Stowed, a trolling motor is kept from sliding off its boat by a hook that catches a collar on the shaft. Please design the collar.

- Shaft: glass-fibre tube, 28.6 mm outside. It must not be drilled or scored here.
- Hook: 22 mm wide, on one side only. Closed, its tip stands 21.5 mm from the shaft's axis. Its catching face slopes back by 20°, so that pull draws it shut. The collar itself must push the hook open as it slides in, and the hook can open to 34 mm.
- The lever that carries the hook leaves 20 mm along the shaft between the hook's tip and its own underside.

The pull is that of 8 kg at 3 g, about 240 N. The collar also lives under water whenever the motor runs. We need 30,000 a year, and fitters must be able to set its place.

With no hole allowed in the tube, the collar has to clamp. It is a ring with one 2.4 mm slit, drawn together by a stainless M4 screw and locknut that lie in pockets on the side away from the hook. Whether the grip holds 240 N on a wet shaft is to be pull-tested.

The outside is 58.5 mm, so the closed hook overlaps it by almost 8 mm, yet the hook can still open past it. The leading edge is rounded at 6 mm and pushes the hook aside. At 14.5 mm high the collar fits the 20 mm space with room to move.

A solid nylon ring would be 15 mm thick and would sink and warp. A groove from the catching side leaves 3 mm walls. It also lets the hook's tip enter behind the rim, where the sloped face pulls tight.

The material is PA6-GF30, moulded with one slide for the screw's hole.

CAD program (OpenSCAD, mm):

```openscad
// Latch collar.

$fn = 96;

INCH = 25.4;
SHAFT_D = 1.125 * INCH;
LATCH_COLLAR_D = 58.5;
LATCH_COLLAR_H = 14.5;
LATCH_SCREW = [22, 6];
LATCH_LUG = 4.5;

TAPER = 0.6;
eps = 0.01;

// The arc of a radius that rounds corner p, on the way from a to b.
function round_corner(a, p, b, radius, steps = 24) =
    let (
        u = (a - p) / norm(a - p),
        v = (b - p) / norm(b - p),
        half = acos(u * v) / 2,
        c = p + (u + v) / norm(u + v) * radius / sin(half),
        from = p + u * radius / tan(half) - c,
        to = p + v * radius / tan(half) - c,
        start = atan2(from[1], from[0]),
        turn = atan2(to[1], to[0]) - start,
        sweep = turn > 180 ? turn - 360 : turn < -180 ? turn + 360 : turn
    )
    [for (i = [0 : steps])
        c + radius * [cos(start + sweep * i / steps), sin(start + sweep * i / steps)]];

// A profile (r, z) turned about z.
module spun(profile) {
    rotate_extrude() polygon(profile);
}

// A centred rectangle extruded upwards, its four sides leaning inwards.
module tapered_block(x, y, h) {
    inset = 2 * h * tan(TAPER);
    linear_extrude(height = h, scale = [(x - inset) / x, (y - inset) / y])
        square([x, y], center = true);
}

module latch_collar_hole() {
    translate([-LATCH_LUG - 1, LATCH_SCREW[0], LATCH_SCREW[1]])
        rotate([0, 90, 0])
            cylinder(h = 40 + LATCH_LUG + 1, d = 4.5);
}

module latch_collar_slit() {
    y0 = 5;
    y1 = LATCH_COLLAR_D / 2 + 1;
    translate([0, (y0 + y1) / 2, -eps])
        tapered_block(2.4, y1 - y0, LATCH_COLLAR_H + 2 * eps);
}

// The groove under the collar, and the pockets of its screw and nut.
module latch_collar_hollow() {
    r = LATCH_COLLAR_D / 2;
    bore = SHAFT_D / 2;
    top = LATCH_COLLAR_H - 3;
    y = LATCH_SCREW[0];

    inner_foot = [bore + 3, -1];
    outer_foot = [r - 3, -1];
    outer_top = [r - 3.3, top];
    inner_top = [bore + 3.3, top];

    // The pockets start inside the lug, which is then taken out of the hollow
    x0 = 2;
    x1 = 35;
    wide = LATCH_LUG + (top + 2) * tan(TAPER);

    difference() {
        union() {
            spun(concat(
                [inner_foot, outer_foot],
                round_corner(outer_foot, outer_top, inner_top, 3),
                round_corner(outer_top, inner_top, inner_foot, 0.5)
            ));
            for (pocket = [[-1, 4.3], [1, 3.65]]) {
                way = pocket[0];
                half = pocket[1];
                translate([way * (x0 + x1) / 2, y, -1])
                    tapered_block(x1 - x0, 2 * half, top);
            }
        }
        translate([0, r, 0])
            rotate([90, 0, 0])
                linear_extrude(height = r)
                    polygon([
                        [-LATCH_LUG, -1 - eps], [LATCH_LUG, -1 - eps],
                        [wide, top + 1], [-wide, top + 1]
                    ]);
    }
}

module collar() {
    r = LATCH_COLLAR_D / 2;
    bore = SHAFT_D / 2 + 0.01;
    spun(concat(
        [[bore, 0], [r, 0]],
        round_corner([r, 0], [r - 0.25, LATCH_COLLAR_H], [bore, LATCH_COLLAR_H], 6),
        [[bore, LATCH_COLLAR_H]]
    ));
}

difference() {
    collar();
    latch_collar_hollow();
    latch_collar_slit();
    latch_collar_hole();
}
```
